- Job: one of three seats between a robot arm's cast foot and the 30 mm steel plate of a welded hull. Welding leaves that plate uneven, yet the three seats must end in one plane.
- Datum: the arm's upright axis, x outward along the foot's lug.
- Lug above: flat underside, 140 wide, reaching x = 335. The foot's round wall ends at x = 212 and must not touch down.
- Two M16 screws pass at x = 298, y = ±42, into the plate.
- 20 mm dowels may stand at x = 252, y = ±42. They locate the foot in the plate, and nothing else may guide them.
- Load: up to 13 kN pressing on one lug, besides the screws' clamping.
- Indoor site dust.
- 60 a year.

Three seats share a plane most surely if they are cut after the hull is welded. The pad is therefore a piece of S355 that welds to the plate and is then milled, finishing 5 mm thick. The blank is laser-cut from thicker plate to leave stock for that.

It runs from x = 226 to 331 and is 132 wide. The inner end stays 14 mm clear of the foot's round wall, so only the lug bears. The other straight edges lie 4 mm inside the lug's outline. About 12,400 mm² remain after the holes, so 13 kN presses with 1 MPa.

The screw holes are 17.5 mm. The dowel holes are 22 mm, which leaves 1 mm all round a 20 mm dowel, so plate and foot alone set the position. All three pads carry the same four holes and are interchangeable. The corners are rounded at 16 mm.

CAD program (FreeCAD, mm):

```python
"""Arm pad. Under a lug of the foot."""

import FreeCAD as App
import Part
from FreeCAD import Vector

CLEAR = {3: 3.4, 4: 4.5, 5: 5.5, 6: 6.6, 8: 9, 10: 11, 12: 13.5, 16: 17.5}  # ISO 273 medium holes
ARM_PAD_T = 5
LUG_REACH = 335
LUG_WIDE = 140
LUG_BOLT = 298
LUG_DOWEL = 252
LUG_SPAN = 42
DOWEL_D = 20


def drill(d, x, y, depth):
    """Plain holes, from the plane inward."""
    return Part.makeCylinder(d / 2, depth + 2, Vector(x, y, -1))


thick = ARM_PAD_T

pad = Part.makeBox(LUG_REACH - 4 - 226, LUG_WIDE - 8, thick, Vector(226, -(LUG_WIDE / 2 - 4), 0))
pad = pad.makeFillet(16, [e for e in pad.Edges if e.BoundBox.ZLength > thick / 2])

holes = []
for side in (-1, 1):
    holes.append(drill(CLEAR[16], LUG_BOLT, side * LUG_SPAN, thick))
    holes.append(drill(DOWEL_D + 2, LUG_DOWEL, side * LUG_SPAN, thick))

result = pad.cut(holes)
Part.show(result)
```
